Three safety signs must sit together near the shaft end of a motor, where the fitter looks: two triangles with 13 mm sides and one round sign of 13 mm. They should come as one piece, 30,000 a year.

The place is the motor's top side, measured back from the mounting face and out from the centre line. Two screw pockets break the front edge there. They are 2.7 mm long and begin 12.4 mm either side of the centre line. From 5 mm back the flat is 35 mm wide between its rounded edges. From 11 mm back two grooves run along it, 10 mm either side of the centre line, each 2.4 mm wide and 0.35 mm deep. A rating label begins at 39.8 mm. The surface is painted metal with a joint across it at 11 mm, where the level changes by about 0.1 mm. It can reach 90 °C.

I set the triangles side by side with their bases to the front, 26 mm in all, and let the round sign nest between their tips. Its centre lies 13.4 mm behind the bases. That is 13.4 × sin 30° = 6.7 mm from each triangle's flank, so the 6.5 mm radius just clears. The whole piece is 19.9 mm long, where two separate rows would take over 24 mm.

The outline follows the signs. The front corners are rounded to 1 mm, which pulls them in to 12.3 mm from the centre line, just inside the screw pockets. With the front edge 1 mm behind the mounting face, as now placed, that leaves only 0.1 mm, which a hand can't keep, and a corner that hangs over a pocket can be caught and peeled. So the piece must go on 3 mm behind the face, past the pockets. There it is 17.3 mm wide at the joint, where the grooves are 17.6 mm apart. A hand can't keep that 0.15 mm a side either, but no corner lies there: a straight edge that strays over a groove can be rubbed down onto its shallow slope, which falls 0.35 mm in 1.2 mm.

The material is adhesive polyester film, 0.1 mm thick, which stands the heat and bends over the small step at the joint. A steel-rule die cuts this outline as easily as a rectangle.

CAD program (FreeCAD, mm):

```python
"""Warning sticker.

x = 0 is the sticker's front edge, not the motor's mounting face; x points to the shaft end.
y = 0 is the motor's centre line, and the glued side is z = 0.
"""

import math
import FreeCAD as App
import Part
from FreeCAD import Vector

FILM = 0.1
STICKER_W = 26
STICKER_L = 13.4
STICKER_D = 13


def turned(point, angle):
    """A point, or a corner with its radius, turned about the origin."""
    c, s = math.cos(math.radians(angle)), math.sin(math.radians(angle))
    return (point[0] * c - point[1] * s, point[0] * s + point[1] * c, *point[2:])


def outline(corners):
    """A polygon of (x, y, radius) corners."""
    points = [Vector(x, y, 0) for x, y, _ in corners]
    spans = []
    for i, (_, _, radius) in enumerate(corners):
        p = points[i]
        if radius == 0:
            spans.append((p, None, p))
            continue
        back = (points[i - 1] - p).normalize()
        ahead = (points[(i + 1) % len(points)] - p).normalize()
        half = back.getAngle(ahead) / 2
        setback = radius / math.tan(half)
        middle = p + (back + ahead).normalize() * (radius / math.sin(half) - radius)
        spans.append((p + back * setback, middle, p + ahead * setback))

    edges = []
    for i, (start, middle, end) in enumerate(spans):
        if middle is not None:
            edges.append(Part.Arc(start, middle, end).toShape())
        edges.append(Part.LineSegment(end, spans[(i + 1) % len(spans)][0]).toShape())
    return Part.Face(Part.Wire(edges))


def sticker_corners():
    """Two warning triangles side by side, and a round sign behind them."""
    r = STICKER_D / 2
    sign = [turned((r / math.cos(math.radians(22.5)), 0, r - 0.1), a) for a in (112.5, 157.5, 202.5, 247.5)]
    return [(0, -STICKER_W / 2, 1), (0, STICKER_W / 2, 1), (1.5 - STICKER_L, r, 0), *[(x - STICKER_L, y, q) for x, y, q in sign], (1.5 - STICKER_L, -r, 0)]


sticker = outline(sticker_corners()).extrude(Vector(0, 0, FILM))

result = sticker
Part.show(result)
```
